- Job: inside a drive belt's loop, carry the blow of a cut branch from the outer rail across to the inner rail of a tree-climbing pruning head.
- The rails' facing sides are 96 mm apart. The inner rail is part of a welded aluminium frame. The outer rail comes off sideways to change the belt.
- The outer rail offers a blind recess, 18 mm across and 6 mm deep, 18 mm from the belt's centre line toward the trunk.
- Room: the belt's tracking rib runs 34.5 mm either side of the centre line. The tighter position lies between two rollers, with 29 mm of free height.
- Load: 8.7 kN on the knife bracket, shared by two posts, so 4.3 kN up or down at the outer end.
- Outdoors and wet; 80 a year.

The post is a short beam fixed at the inner rail and only located at the outer one, since that rail must slide off. I saw it from 6061 flat bar, 56 x 20 mm and 103 mm long, and weld it to the inner rail. Of that length 96 mm spans the rails, 5.5 mm becomes the spigot and 1.5 mm is milled off. In the 29 mm gap, 20 mm of height leaves 9 mm for the two rollers. The 56 mm width leaves 6.5 mm to the belt's rib on each side.

As a cantilever it sees 4.3 kN × 96 mm = 413 N m at the weld. Over 56 × 20² / 6 = 3,733 mm³ that is 111 MPa, so the frame must be brought back to T6 after welding.

A 30 mm hole through the middle saves weight. The bending there is half, and the 26 mm of width left sees 119 MPa.

The outer end carries a spigot of 17.94 mm, 5.5 mm long, so it never bottoms in the recess. It is milled after welding, when its true position is known, and bears at about 48 MPa. A 0.5 mm chamfer leads it in.

CAD program (OpenSCAD, mm):

```openscad
// Tie post, drawn from the inner rail's face, z = 0, toward the outer rail;
// x runs from the belt's centre line away from the trunk, and y is up.

$fn = 96;

AXIS = 155;  // drive and tension pulleys, from the middle of a 190 mm trunk
POST_U = AXIS;
POST_SIZE = [56, 20];
POST_HOLE = 30;
// each ends in a blind recess of the outer rail
POST_SPIGOT = 18;
POST_SPIGOT_U = 137;
POST_RECESS = 6;
POST_PLAY = 0.06;
LEAD = 0.5;  // lead-in chamfers
RAIL_IN = 48;
POST_SPIGOT_L = POST_RECESS - 0.5;
eps = 0.01;

module spigot() {
    r = (POST_SPIGOT - POST_PLAY) / 2;
    rotate_extrude()
        polygon([
            [0, -eps],
            [r, -eps],
            [r, POST_SPIGOT_L - LEAD],
            [r - LEAD, POST_SPIGOT_L],
            [0, POST_SPIGOT_L]
        ]);
}

module post() {
    difference() {
        union() {
            translate([-POST_SIZE[0] / 2, -POST_SIZE[1] / 2, 0])
                cube([POST_SIZE[0], POST_SIZE[1], 2 * RAIL_IN]);
            translate([POST_SPIGOT_U - POST_U, 0, 2 * RAIL_IN])
                spigot();
        }
        translate([0, 0, RAIL_IN])
            rotate([90, 0, 0])
                cylinder(d = POST_HOLE, h = POST_SIZE[1] + 2 * eps, center = true);
    }
}

post();
```
